- The job: guide the piston of an air cylinder, hold its pressure and carry position switches.
- Datum: one end face and the bore's axis.
- Piston: 50 mm bore, sliding rubber seal. It is 32 long over its bumpers and travels 50.
- A cover at each end enters the bore by 6; the piston stops against it. The cover's O-ring lies 2 to 4 inside the end.
- Four M8 screws per end, on a 46.5 square, reach 16.5 in. Each is tightened to 20 Nm.
- Switches slide in from the end: round body 6.2, neck 5.2, centred at x ±28, y ±12.
- Covers are 65 square; nothing may stand outside them.
- Supply 8 bar, proof 12 bar, short peaks of 22 bar.
- 6,000 a year.

Tube, screw lobes and switch slots all run the full length, so one 6063-T6 extrusion makes them together. The length follows from the piston: 50 + 32 + 2 x 6 = 94.

The tube is 55 outside. Hollows in the side ribs save metal and leave 2.2 of wall round the bore, its thinnest place. At the 22 bar peak that carries about 2.2 x 25 / 2.2 = 25 MPa.

The lobes are 12 across. Their holes are extruded at 6.8, the core size for M8, so they only need tapping, 19 deep. The screws then hold over two diameters, which aluminium needs at this torque.

The bore is honed for the seal and the whole part anodised. A cone at each end, 51 wide and 1.2 deep, leads the O-ring in and stops short of where it seals.

The model, in CadQuery:

```python
"""Barrel."""

import cadquery as cq

BORE = 50
BOLT_SQUARE = 46.5
MOUNT_THREAD = 8
RIB_HALF = 9.3
BARREL_L, TUBE_D, LOBE_D = 94, 55, 12
RIB_X, RIB_LINE_Y, WEB_X, LIP_X, LIP_Y = 32, 5.3, 26, 30, 16.5
SLOT_X, SLOT_Y, SLOT_D, SLOT_MOUTH = 28, 12, 6.4, 5.4  # sensor slots
RIB_VOID_X, RIB_VOID = 28.8, (3.2, 13)
LOBE_TAP = 19  # M8; the cover screws reach 16.5 in
LEAD_IN_D, LEAD_IN_L = 51, 1.2
MOUNT_CORE = 6.8
CORNERS = [(x * BOLT_SQUARE / 2, y * BOLT_SQUARE / 2) for x, y in ((1, 1), (-1, 1), (-1, -1), (1, -1))]


def rounded_bar(width, height, radius):
    """A bar as long as the barrel, with rounded long edges."""
    return cq.Workplane("XY").rect(width, height).extrude(BARREL_L).edges("|Z").fillet(radius)


def barrel_section(bore):
    """The extruded tube with four screw lobes and two sensor slots on each side."""
    tube = cq.Workplane("XY").circle(TUBE_D / 2).extrude(BARREL_L)
    for angle in (45, -45):
        lobes = cq.Workplane("XY").slot2D(BOLT_SQUARE * 2 ** 0.5 + LOBE_D, LOBE_D, angle).extrude(BARREL_L)
        tube = tube.union(lobes)
    tube = (
        tube.edges("|Z")
        .filter(lambda e: TUBE_D / 3 < abs(e.Center().y) < BOLT_SQUARE / 2 and abs(e.Center().x) < LIP_Y)
        .fillet(1.5)
    )
    tube = (
        tube.union(cq.Workplane("XY").rect(2 * WEB_X, BOLT_SQUARE - LOBE_D / 2).extrude(BARREL_L))
        .union(rounded_bar(2 * LIP_X, 2 * LIP_Y, 0.6))
        .union(rounded_bar(2 * RIB_X, 2 * RIB_HALF, 1))
    )

    slots = cq.Workplane("XY").rarray(2 * SLOT_X, 2 * SLOT_Y, 2, 2).circle(SLOT_D / 2).extrude(BARREL_L)
    mouths = (
        cq.Workplane("XY")
        .rarray(2 * LIP_X, 2 * SLOT_Y, 2, 2)
        .rect(2 * (LIP_X - SLOT_X), SLOT_MOUTH)
        .extrude(BARREL_L)
    )
    rib_lines = cq.Workplane("XY").rarray(2 * RIB_X + 0.4, 2 * RIB_LINE_Y, 2, 2).circle(0.6).extrude(BARREL_L)
    tube = tube.cut(slots).cut(mouths).cut(rib_lines)

    rib_void = rounded_bar(*RIB_VOID, 1)
    for x in (-RIB_VOID_X, RIB_VOID_X):
        tube = tube.cut(rib_void.translate((x, 0, 0)))

    cores = cq.Workplane("XY").pushPoints(CORNERS).circle(MOUNT_CORE / 2).extrude(BARREL_L)
    return tube.cut(cores).cut(cq.Workplane("XY").circle(bore / 2).extrude(BARREL_L))


barrel = barrel_section(BORE)
for z, direction in ((0, 1), (BARREL_L, -1)):
    lead_in = cq.Solid.makeCone(
        LEAD_IN_D / 2, BORE / 2, LEAD_IN_L, pnt=cq.Vector(0, 0, z), dir=cq.Vector(0, 0, direction)
    )
    taps = (
        cq.Workplane("XY", origin=(0, 0, z))
        .pushPoints(CORNERS)
        .circle(MOUNT_THREAD / 2)
        .extrude(direction * LOBE_TAP)
    )
    barrel = barrel.cut(cq.Workplane(obj=lead_in)).cut(taps)

result = barrel
```
